This cover closes the drive side of a 280 bar gear pump and carries the pinion's front bush. Datum: shaft axis and joint face with the body, seen from the gears, z toward them.

- Body: 110 mm square, 80 mm bore centred at (6.36, −6.36), dowel of 6 mm at (0, 47), 8 mm deep; M10 bolts at (±42, ±42).
- Floating side plate: its back lies at z = 11.97 and needs about 0.1 mm of float.
- Kidney seal behind that plate: 3 mm high with its back-up ring, between R17 about the shaft and R36.5 about the bore, from −27° to 148°. Oil inside it pushes with 39 kN.
- Bush: 28 outside, 25 long, up to 14 kN.
- Stop pin: 10 mm at (12.2, −26.2), 9.9 mm deep, held here.
- Flange behind: 56 mm recess, 7 mm deep.
- Leak oil returns at (−18.2, −10.5).

400 a year.

Most of the work is pockets and holes on two faces, so the cover is milled from plate in two holdings. 7075 cuts fast and is strong enough: the bush presses on it with 14,000 / (28 × 25) = 20 N/mm².

An eccentric spigot, 79.96 mm across, enters the body's bore and rises 11.85 mm, which leaves the side plate 0.12 mm of float. It also carries the bush close to the gears, where the load is.

The kidney pocket is 2.5 mm deep. With the float, the seal stack of 3 mm has 2.62 mm, so the seal is always squeezed. More than 30 mm of metal lies behind the pocket.

The stop pin's hole is 0.04 mm tight, so the pin stays here during assembly. A 4 mm hole takes leak oil back through the cover. On the flange side a 55.96 mm pilot, 4.5 mm long, centres the cover and leaves 2.5 mm of the recess for that oil to gather. The cover itself is 22 mm thick.

The model, in build123d:

```python
"""Front bearing cover."""

from math import cos, radians, sin, tan
from build123d import *

LEAD_IN = 0.5  # chamfer on seats, spigots and shaft ends
EDGE_BREAK = 0.5  # chamfer on cut edges that a hand meets
SLIP = 0.04  # play of a spigot in its register, off the spigot
DRILL_POINT = 140
CLEAR = {3: 3.4, 4: 4.5, 5: 5.5, 6: 6.6, 8: 9, 10: 11, 12: 13.5, 16: 17.5}
PUMP = 110
PUMP_CUT = 11
PUMP_BOLTS = 84
BEARING_COVER_L = 22
BODY_L = 54
MODULE = 3
PINION_TEETH = 13
RING_TEETH = 19
FACE = 22
MESH = 45  # the teeth meet between outlet and inlet
OFFSET = MODULE * (RING_TEETH - PINION_TEETH) / 2
RING_AT = (-OFFSET * cos(radians(MESH)), -OFFSET * sin(radians(MESH)))
RING_D = 80
OIL_FILM = 0.06
SIDE_T = 4
SIDE_FLOAT = 0.12
SIDE_Z = (FACE + OIL_FILM) / 2 + SIDE_T
COVER_SPIGOT = BODY_L / 2 - SIDE_Z - SIDE_FLOAT
COVER_PILOT_D = 56
COVER_PILOT_L = 4.5
DRAIN_D = 4
DRAIN_AT = (21, -30)
FIELD_IN, FIELD_OUT, FIELD_ARC, FIELD_CORNER, FIELD_DEEP = 17, 36.5, (32, 207), 5, 2.5
STOP_PIN, STOP_AT, STOP_DEEP = (10, 50), (28.9, 245), 10.5
STOP_FIT = 0.04  # the pin is this tight in the front cover, and this free in the rear one
DOWEL, DOWEL_AT, DOWEL_DEEP = (6, 16), (0, 47), 8.5
BUSH = (25, 28, 25)
NZ = (0, 0, -1)
UP = (Align.CENTER, Align.CENTER, Align.MIN)
DOWN = (Align.CENTER, Align.CENTER, Align.MAX)


def polar(radius, angle):
    return radius * cos(radians(angle)), radius * sin(radians(angle))


def corners(width, height, centre=(0, 0)):
    return [(centre[0] + a * width / 2, centre[1] + b * height / 2) for a, b in ((1, 1), (-1, 1), (-1, -1), (1, -1))]


def octagon(size, cut):
    with BuildSketch() as sketch:
        Rectangle(size, size)
        chamfer(sketch.vertices(), cut)
    return sketch.sketch


def half_section(*points):
    """Radius and height of a round piece's outline, to revolve about Z."""
    with BuildSketch(Plane.XZ) as sketch:
        with BuildLine():
            Polyline(*points, close=True)
        make_face()
    return sketch.sketch


def drilled(d, depth, flat=False):
    """The room of a blind hole, down from z = 0."""
    point = 0 if flat else d / 2 / tan(radians(DRILL_POINT / 2))
    with BuildPart() as hole:
        revolve(half_section((0, 0), (d / 2, 0), (d / 2, -depth), (0, -depth - point)), Axis.Z)
    return hole.part


def seat(d, depth):
    """The room of a flat-bottomed seat with its lead-in, down from z = 0."""
    with BuildPart() as hole:
        revolve(half_section((0, 0), (d / 2 + LEAD_IN, 0), (d / 2, -LEAD_IN), (d / 2, -depth), (0, -depth)), Axis.Z)
    return hole.part


THROUGH_BOLTS = corners(PUMP_BOLTS, PUMP_BOLTS)


def pressure_field(inset=0, hand=1):
    """The kidney in which outlet pressure pushes a side plate against the gears."""
    with BuildSketch() as field:
        Polygon((0, 0), *[polar(2 * RING_D, angle) for angle in (FIELD_ARC[0], sum(FIELD_ARC) / 2, FIELD_ARC[1])], align=None)
        with Locations(RING_AT):
            Circle(FIELD_OUT, mode=Mode.INTERSECT)
        Circle(FIELD_IN, mode=Mode.SUBTRACT)
        fillet(field.vertices(), FIELD_CORNER)
        if inset:
            offset(amount=-inset)
        if hand < 0:
            mirror(about=Plane.YZ, mode=Mode.REPLACE)
    return field.sketch


def handed(point, hand):
    return hand * point[0], point[1]


hand = -1

back = -BEARING_COVER_L - COVER_PILOT_L
with BuildPart() as cover:
    extrude(octagon(PUMP, PUMP_CUT), -BEARING_COVER_L)
    chamfer(cover.edges().filter_by(Plane.XY), EDGE_BREAK)
    with Locations(handed(RING_AT, hand)):
        Cylinder((RING_D - SLIP) / 2, COVER_SPIGOT, align=UP)
    Cylinder((COVER_PILOT_D - SLIP) / 2, -back, align=DOWN)
    chamfer(cover.edges().group_by(Axis.Z)[0] + cover.edges().group_by(Axis.Z)[-1], LEAD_IN)
    with Locations((0, 0, COVER_SPIGOT)):
        add(seat(BUSH[1], COVER_SPIGOT - back), mode=Mode.SUBTRACT)
    extrude(Pos(0, 0, COVER_SPIGOT) * pressure_field(hand=hand), FIELD_DEEP, dir=NZ, mode=Mode.SUBTRACT)
    with Locations((*handed(polar(*STOP_AT), hand), COVER_SPIGOT)):
        add(drilled(STOP_PIN[0] + hand * STOP_FIT, STOP_DEEP + 1), mode=Mode.SUBTRACT)
    with Locations(DOWEL_AT):
        add(drilled(DOWEL[0], DOWEL_DEEP + 1), mode=Mode.SUBTRACT)
    with Locations(handed(polar(*DRAIN_AT), hand)):
        Hole(DRAIN_D / 2)
    with Locations(*THROUGH_BOLTS):
        Hole(CLEAR[10] / 2)

result = cover.part
```
